- Half of a small air gripper's housing; identical halves meet at y = 0. Origin: centre of plate face; z up; mm.
- Piston: 12 bore along y, z 8.9, 11.1 deep; seals stay beyond y 3.4. M5 fitting on axis, 4 stud; restrictor 6.4 x 0.3 between.
- Rocker: T-shaped, z 7.4 to 29.3; bar 18 wide, 4.8 thick, z 17.5 to 23.1; leg below 6 wide, 2.1 thick, its toe 4.6 thick; two towers above taper to 1.9 thick; swings ±12.3° on 3 x 22 pin at z 19.9; 207 N.
- Jaws: 5 thick, z 23.2 to 34, posts above beyond x ±6.5; on 3 x 30 rods along x, y ±2.75, z 31.7; 196 N each.
- Jaw stops: 2 x 10 pins along y, x ±13.7, z 28.4.
- Dowels between the halves: 2 x 8 along y, x ±5.8, z 14.9.
- Moving parts clear bolts along y at z 25.3, x 0, ±14.1.
- Mounting bushes, x ±16.5: 7 across; waist 5.2, 4.2 along y, z 2.4 to 4.4; top z 5.9; 2,000 N down.
- Round 4 switches beside the cylinder.
- 8 bar; 12,000 yearly.

Twelve thousand identical halves justify one die, and zinc fills the fine slots and pockets. It draws along y, so switch slots and screw pockets come free. Seam, base, cup and seats are machined.

The cup is relieved to 12.8 mm for its first 2.3 mm, then leads in at 30°, so the seals never touch the opening for the rocker. The port is tapped through. The restrictor's seat is 0.6 mm deep, and its rim is staked over the disc.

Four M2.5 screws, 18 by 11 mm apart, surround the cylinder. Three more cross the jaw channel and set the guide's play; the bridge above is cut back 0.1 mm to let the walls flex. Hexagon pockets take heads or nuts, so either half can be the front.

Milled pads 18.08 mm apart centre the rocker. Rod seats are 3.02 mm across, so each rod lies on the floor. A 1.8 mm rib takes each bush's pull.

The part in CadQuery (millimetres):

```python
"""Shell. Half of the housing; the seam is y = 0 and the port looks along -y. One die makes front and rear."""

import cadquery as cq
from math import cos, radians, tan

DRAFT = 1
POCKET_DRAFT = 3
STOCK = 0.3  # on the seam and the base, milled off
EDGE_R = 0.3
BLOCK_W, BLOCK_D, BLOCK_H = 25.8, 28, 20.1
BLOCK_CHAMFER = 2.1
NECK_D, NECK_R = 14, 0.8
AXIS_Z = 8.9
BOSS_D, BOSS_H, BOSS_DRAFT, BOSS_R = 12.2, 2, 3, 0.35
BELLY_R, SOLE_X, SOLE_ANGLE, SOLE_R = 8, 7, 60, 0.5
FOOT_W, FOOT_D, FOOT_H = 42, 16, 1.8
LUG_D, LUG_H, LUG_R, LUG_SWEEP, LUG_BLEND = 9.2, 6.8, 3.8, 3, 0.9
MOUNT_PITCH, MOUNT_D = 33, 5.3
BUSH_D = 7
BUSH_GRIP = 0.02
RIB_Z, RIB_H, RIB_GAP, COLLAR_TOP = 2.6, 1.8, 4.3, 6  # the shells' rib in the waist, and the room over it
SENSOR_X, SENSOR_D, SENSOR_MOUTH, SENSOR_LIP_X = 10.1, 4.6, 3.6, 11.6
SENSOR_DRAFT = 0.6
HEAD_W, HEAD_D, HEAD_Z0, HEAD_Z1 = 39.2, 18.6, 21.8, 34.3
HEAD_R = 1.1
SLOPE_Z, BRIDGE_D = 28.6, 8.4
BRIDGE_W, BRIDGE_Z0, BRIDGE_Z1 = 10.1, 34.5, 35.5
BRIDGE_GAP = 0.2  # lets the cross screws draw the walls onto the guide
CHANNEL_W, CHANNEL_Z, CHANNEL_DRAFT = 6, 22.5, 7
SCREW_HOLE = 2.7
HEX_AF, BLOCK_HEX_DEPTH, CROSS_HEX_DEPTH = 5.45, 2.7, 2.5
CROSS_PITCH, CROSS_Z = 14.1, 25.3
BLOCK_PITCH_X, BLOCK_PITCH_Z = 18, 11
PORT_D = 5
PORT_CHAMFER = 5.2
RESTRICTOR_T = 0.3
DISC_SEAT_D, DISC_SEAT_DEPTH, DISC_LIP_D = 6.5, 0.6, 5.7
PUNCH_D, PUNCH_W = 7.6, 0.6  # the ring punch's mark
BORE_D, BORE_DEPTH = 12, 11.1
RELIEF_D, RELIEF_DEPTH, LEAD_ANGLE = 12.8, 2.3, 30  # the seals pass the rocker's window untouched
BORE_START = RELIEF_DEPTH + (RELIEF_D - BORE_D) / 2 / tan(radians(LEAD_ANGLE))
POCKET_W, POCKET_DEPTH, POCKET_Z0, POCKET_Z1, POCKET_R = 18.4, 3.5, 17, 29.2, 0.5
WINDOW_W, WINDOW_DEPTH = 6.8, 2.45
THRUST_GAP, THRUST_H, THRUST_Z = 18.08, 3, 20.2  # two pads keep the rocker, and so the jaws, centred
DOWEL_D = 2
DOWEL_PITCH = 11.6
DOWEL_Z = 14.9
DOWEL_DEPTH = 4.6
LEAD_IN = 0.3
ROD_L = 30
ROD_Y = 2.75
ROD_Z = 31.7
ROD_SEAT_D = 3.02  # the m6 rod lies on the seat's floor, free of its edges
PIVOT_D, PIVOT_L, PIVOT_Z = 3, 22, 19.9
SEAT_END_R, SEAT_END = 1.25, 1.05  # a seat's round end, and how far it runs past its pin
STOP_X = 13.7
STOP_Z = 28.4
STOP_HOLE_D, STOP_DEPTH = 2.05, 5.2
CROSS_SCREWS = [(k * CROSS_PITCH, CROSS_Z) for k in (-1, 0, 1)]
BLOCK_SCREWS = [(i * BLOCK_PITCH_X / 2, AXIS_Z + k * BLOCK_PITCH_Z / 2) for k in (1, -1) for i in (-1, 1)]
DOWELS = [(i * DOWEL_PITCH / 2, DOWEL_Z) for i in (-1, 1)]
STOPS = [(i * STOP_X, STOP_Z) for i in (-1, 1)]
MOUNTS = [(i * MOUNT_PITCH / 2, 0) for i in (-1, 1)]
BLOCK_SEAT, CROSS_SEAT = BLOCK_D / 2 - BLOCK_HEX_DEPTH, HEAD_D / 2 - CROSS_HEX_DEPTH
PORT_FACE, DISC_SEAT = BLOCK_D / 2 + BOSS_H, BORE_DEPTH + DISC_SEAT_DEPTH


def fall(depth, angle=DRAFT):
    """How far a drafted face falls away over a depth."""
    return depth * tan(radians(angle))


def inward(depth):
    """The plane at a depth from the seam, facing the seam."""
    return cq.Plane((0, -depth, 0), (-1, 0, 0), (0, 1, 0))


def drafted(outline, plane, height, angle=DRAFT):
    """An outline raised from a plane, with sides that lean in by the angle."""
    prism = outline.extrude(height, taper=angle)
    return cq.Workplane(obj=prism.val().moved(cq.Location(plane)))


def ridges(part):
    """The sharp outside edges of a solid."""
    solid = part.solids().val()
    faces = [(face, face.Edges()) for face in part.faces().vals()]
    sharp = []
    for edge in part.edges().vals():
        middle = edge.positionAt(0.5)
        normals = [face.normalAt(middle).normalized() for face, rim in faces if any(edge.isSame(e) for e in rim)]
        if len(normals) == 2 and edge.Length() > 0.1 and normals[0].getAngle(normals[1]) > radians(10):
            # Beside an inside corner this point lies in the material
            if not solid.isInside(middle + (normals[0] - normals[1]) * 0.01):
                sharp.append(edge)
    return sharp


def from_seam(width, z0, z1, depth):
    """A drafted block that has these sizes at the seam, and carries the seam's stock."""
    out, lean = fall(STOCK), fall(depth)
    plan = [(-width / 2 - out, STOCK), (-width / 2 + lean, -depth), (width / 2 - lean, -depth), (width / 2 + out, STOCK)]
    side = [(STOCK, z0 - out), (STOCK, z1 + out), (-depth, z1 - lean), (-depth, z0 + lean)]
    block = cq.Workplane("XY", origin=(0, 0, z0 - 1)).polyline(plan).close().extrude(z1 - z0 + 2)
    return block.intersect(cq.Workplane("YZ").polyline(side).close().extrude(width, both=True))


def guide_head():
    walls = from_seam(HEAD_W, HEAD_Z0, HEAD_Z1, HEAD_D / 2)
    bridge = from_seam(BRIDGE_W, SLOPE_Z, BRIDGE_Z1, HEAD_D / 2)
    run, rise = (HEAD_D - BRIDGE_D) / 2, BRIDGE_Z1 - SLOPE_Z
    low = (-HEAD_D / 2 - run, SLOPE_Z - rise)
    high = (-HEAD_D / 2 + 2 * run, SLOPE_Z + 2 * rise)
    slope = cq.Workplane("YZ").polyline([low, high, (low[0], high[1])]).close().extrude(HEAD_W, both=True)
    head = walls.union(bridge).cut(slope)
    head = (
        head.edges()
        .filter(lambda e: abs(e.Center().x) > HEAD_W / 2 - 1 and e.Center().y < 0 and e.Center().z > HEAD_Z0 + 1)
        .fillet(HEAD_R)
    )
    return head.newObject([e for e in ridges(head) if e.Center().y < 0]).fillet(EDGE_R)


def cylinder_block():
    sole, over = -STOCK - fall(BLOCK_D / 2), BLOCK_D / 2 + 2
    barrel = from_seam(BLOCK_W, sole, BLOCK_H, over)
    flange = from_seam(FOOT_W + 4, sole, FOOT_H, over)
    lugs = from_seam(FOOT_W + 0.2, sole, LUG_H, LUG_D / 2)
    block = barrel.union(flange).union(lugs)
    # Lugs, rounded in plan and blended into block and flange
    block = (
        block.edges()
        .filter(lambda e: abs(e.Center().y + LUG_D / 2) < 0.01 and abs(e.Center().x) > FOOT_W / 2 - 1)
        .fillet(LUG_R)
    )
    block = (
        block.edges()
        .filter(lambda e: abs(e.Center().y + LUG_D / 2) < 0.01 and abs(e.Center().x) < BLOCK_W / 2 + 1)
        .fillet(LUG_SWEEP)
    )
    block = (
        block.edges()
        .filter(lambda e: FOOT_H - 0.5 < e.Center().z < LUG_H - 1 and -over + 0.1 < e.Center().y < 0)
        .filter(lambda e: abs(e.Center().x) < FOOT_W / 2 + 1)
        .fillet(LUG_BLEND)
    )
    # Outline in plan
    side = [(FOOT_W / 2 + fall(STOCK), STOCK), (FOOT_W / 2 - fall(FOOT_D / 2), -FOOT_D / 2), (BLOCK_W / 2 + 0.1, -BLOCK_D / 2)]
    outline = [(-x, y) for x, y in side] + side[::-1]
    block = block.intersect(cq.Workplane("XY", origin=(0, 0, -2)).polyline(outline).close().extrude(BLOCK_H + 4))
    block = block.edges("|X").edges("<Y").edges(">Z").chamfer(BLOCK_CHAMFER)
    edges = [e for e in ridges(block) if e.Center().y < 0 and 0 < e.Center().z < BLOCK_H - fall(BLOCK_D / 3)]
    return block.newObject(edges).fillet(EDGE_R)


def belly_relief():
    """The gap between the two soles, round the belly of the cylinder."""
    run = 1 / tan(radians(SOLE_ANGLE))
    side = [(SOLE_X + 3 * run, -3), (SOLE_X - 5 * run, 5)]
    relief = (
        cq.Sketch()
        .polygon([*side, *[(-x, z) for x, z in reversed(side)], side[0]])
        .push([(0, AXIS_Z)])
        .circle(BELLY_R, mode="s")
        .reset()
        .vertices(">Y")
        .fillet(SOLE_R)
    )
    return drafted(cq.Workplane().placeSketch(relief), inward(BLOCK_D / 2), BLOCK_D / 2 + 1)


def sensor_slots():
    r, out = SENSOR_D / 2, BLOCK_W / 2 + 1
    slot = (
        cq.Workplane()
        .moveTo(SENSOR_X, AXIS_Z - r)
        .lineTo(SENSOR_LIP_X, AXIS_Z - r)
        .lineTo(SENSOR_LIP_X, AXIS_Z + r)
        .lineTo(SENSOR_X, AXIS_Z + r)
        .threePointArc((SENSOR_X - r, AXIS_Z), (SENSOR_X, AXIS_Z - r))
        .close()
    )
    mouth = cq.Workplane().center((SENSOR_X + out) / 2, AXIS_Z).rect(out - SENSOR_X, SENSOR_MOUTH)
    plane, height = inward(BLOCK_D / 2), BLOCK_D / 2 + 1
    blade = drafted(slot, plane, height, SENSOR_DRAFT).union(drafted(mouth, plane, height, SENSOR_DRAFT))
    return [blade, blade.mirror("YZ")]


def hex_pockets(places, face, seat):
    hexagon = cq.Workplane().polygon(6, HEX_AF / cos(radians(30)))
    steel = drafted(hexagon, inward(face), face - seat, POCKET_DRAFT)
    return [steel.translate((x, 0, z)) for x, z in places]


def shell_skin():
    """The outside of a shell as the die forms it, with stock on seam and base."""
    neck = from_seam(BLOCK_W, BLOCK_H - 1, HEAD_Z0 + 1, NECK_D / 2)
    recesses = [belly_relief(), *sensor_slots(), *hex_pockets(BLOCK_SCREWS, BLOCK_D / 2, BLOCK_SEAT), *hex_pockets(CROSS_SCREWS, HEAD_D / 2, CROSS_SEAT)]
    skin = guide_head().union(cylinder_block()).union(neck)
    skin = skin.edges("|X").filter(lambda e: abs(e.Center().y + NECK_D / 2) < 0.01).fillet(NECK_R)
    # Port boss
    boss = cq.Solid.makeCone(
        BOSS_D / 2, BOSS_D / 2 - fall(BOSS_H, BOSS_DRAFT), BOSS_H, cq.Vector(0, -BLOCK_D / 2, AXIS_Z), cq.Vector(0, -1, 0)
    )
    skin = skin.union(cq.Workplane(obj=boss))
    skin = skin.edges("%CIRCLE").filter(lambda e: e.radius() > BOSS_D / 2 - 1).fillet(BOSS_R)
    for recess in recesses:
        skin = skin.cut(recess)
    return skin


def pocket(width, z0, z1, depth):
    """A pocket that has these sizes at its floor and widens to the seam."""
    floor = cq.Sketch().rect(width, z1 - z0).vertices().fillet(POCKET_R)
    steel = drafted(cq.Workplane().placeSketch(floor), inward(depth), depth + 1, -POCKET_DRAFT)
    return steel.edges("<Y").fillet(EDGE_R).translate((0, 0, (z0 + z1) / 2))


def shell_hollows():
    """What the die's core leaves open from the seam: jaw channel, rocker pocket, window and half of each mounting hole."""
    wall = CHANNEL_W / 2
    channel = [
        (1, CHANNEL_Z - fall(1, CHANNEL_DRAFT)),
        (1, BRIDGE_Z0 + fall(1, POCKET_DRAFT)),
        (-wall, BRIDGE_Z0 - fall(wall, POCKET_DRAFT)),
        (-wall, CHANNEL_Z + fall(wall, CHANNEL_DRAFT)),
    ]
    hollows = cq.Workplane("YZ").polyline(channel).close().extrude(HEAD_W / 2 + 1, both=True)
    hollows = hollows.edges("|X").edges("<Y").edges("<Z").fillet(EDGE_R)
    hollows = hollows.union(pocket(POCKET_W, POCKET_Z0, POCKET_Z1, POCKET_DEPTH))
    hollows = hollows.union(pocket(WINDOW_W, AXIS_Z + BORE_D / 4, PIVOT_Z, WINDOW_DEPTH))
    pad = drafted(cq.Workplane().rect(2, THRUST_H), inward(POCKET_DEPTH), POCKET_DEPTH + 1, POCKET_DRAFT / 2)
    for side in (-1, 1):
        hollows = hollows.cut(pad.translate((side * (THRUST_GAP / 2 - STOCK + 1), 0, THRUST_Z)))
    holes = cq.Workplane("XY", origin=(0, 0, -1)).pushPoints(MOUNTS).circle(MOUNT_D / 2).extrude(LUG_H + 2)
    # The flat of each rib, with stock on both faces
    flats = (
        cq.Workplane("XY", origin=(0, 0, RIB_Z + RIB_H / 2))
        .pushPoints([(x, -RIB_GAP / 2 - 0.5) for x, _ in MOUNTS])
        .box(MOUNT_D, 1, RIB_H + 2 * STOCK)
    )
    return hollows.union(holes.cut(flats))


def shell_blank():
    """The shell as machined, before the restrictor goes in."""
    shell = shell_skin().cut(shell_hollows())
    # Milled seam, base, bridge and thrust pads
    room = cq.Workplane().box(2 * FOOT_W, 2 * PORT_FACE, 2 * BRIDGE_Z1, centered=(True, False, False))
    shell = shell.intersect(room.translate((0, -2 * PORT_FACE, 0)))
    shell = shell.cut(cq.Workplane(origin=(0, 0, BRIDGE_Z0)).box(2 * BRIDGE_W, BRIDGE_GAP, 4))
    shell = shell.cut(cq.Workplane(origin=(0, 0, THRUST_Z)).box(THRUST_GAP, 2 * POCKET_DEPTH, THRUST_H + 0.2))
    # Port, the restrictor's seat, and the cylinder cup with its lead-in
    bore = [
        (0, 0), (0, -PORT_FACE), (PORT_CHAMFER / 2, -PORT_FACE), (PORT_D / 2, -PORT_FACE + (PORT_CHAMFER - PORT_D) / 2),
        (PORT_D / 2, -DISC_SEAT), (DISC_SEAT_D / 2, -DISC_SEAT), (DISC_SEAT_D / 2, -BORE_DEPTH), (BORE_D / 2, -BORE_DEPTH),
        (BORE_D / 2, -BORE_START), (RELIEF_D / 2, -RELIEF_DEPTH), (RELIEF_D / 2, 0),
    ]
    shell = shell.cut(cq.Workplane("XY", origin=(0, 0, AXIS_Z)).polyline(bore).close().revolve(360, (0, 0, 0), (0, 1, 0)))
    # Holes for screws, dowels and stop pins
    shell = shell.cut(cq.Workplane("XZ").pushPoints(BLOCK_SCREWS + CROSS_SCREWS).circle(SCREW_HOLE / 2).extrude(PORT_FACE))
    for places, d, face, depth in ((DOWELS, DOWEL_D, 0, DOWEL_DEPTH), (STOPS, STOP_HOLE_D, CHANNEL_W / 2, STOP_DEPTH)):
        hole = [(0, -face), (0, -depth), (d / 2, -depth), (d / 2, -face - LEAD_IN), (d / 2 + LEAD_IN, -face)]
        for x, z in places:
            shell = shell.cut(cq.Workplane("XY", origin=(x, 0, z)).polyline(hole).close().revolve(360, (0, 0, 0), (0, 1, 0)))
    # Blind half-round seats for guide rod and pivot pin
    for d, length, y, z in ((ROD_SEAT_D, ROD_L, -ROD_Y, ROD_Z), (PIVOT_D, PIVOT_L, 0, PIVOT_Z)):
        seat = cq.Sketch().rect(length + 2 * SEAT_END, d / 2).vertices("<Y").fillet(SEAT_END_R - 0.01)
        shell = shell.cut(
            cq.Workplane("XY", origin=(0, y - d / 4, z)).placeSketch(seat).revolve(360, (0, d / 4, 0), (1, d / 4, 0))
        )
    # Seats for the bushes, under and over the rib
    for low, high in ((0, RIB_Z), (RIB_Z + RIB_H, COLLAR_TOP)):
        shell = shell.cut(
            cq.Workplane("XY", origin=(0, 0, low)).pushPoints(MOUNTS).circle((BUSH_D - BUSH_GRIP) / 2).extrude(high - low)
        )
    return shell


blank, lip = shell_blank(), DISC_SEAT_DEPTH - RESTRICTOR_T
# A ring punch drives the seat's rim in over the restrictor
punch = (
    cq.Workplane("XY", origin=(0, 0, AXIS_Z))
    .polyline([
        (PUNCH_D / 2 - PUNCH_W / 2, -BORE_DEPTH),
        (PUNCH_D / 2, -BORE_DEPTH - lip),
        (PUNCH_D / 2 + PUNCH_W / 2, -BORE_DEPTH),
    ])
    .close()
    .revolve(360, (0, 0, 0), (0, 1, 0))
)
rim = (
    cq.Workplane("XZ", origin=(0, -BORE_DEPTH, AXIS_Z))
    .circle(DISC_SEAT_D / 2)
    .circle(DISC_LIP_D / 2)
    .extrude(lip)
)

result = blank.cut(punch).union(rim)
```
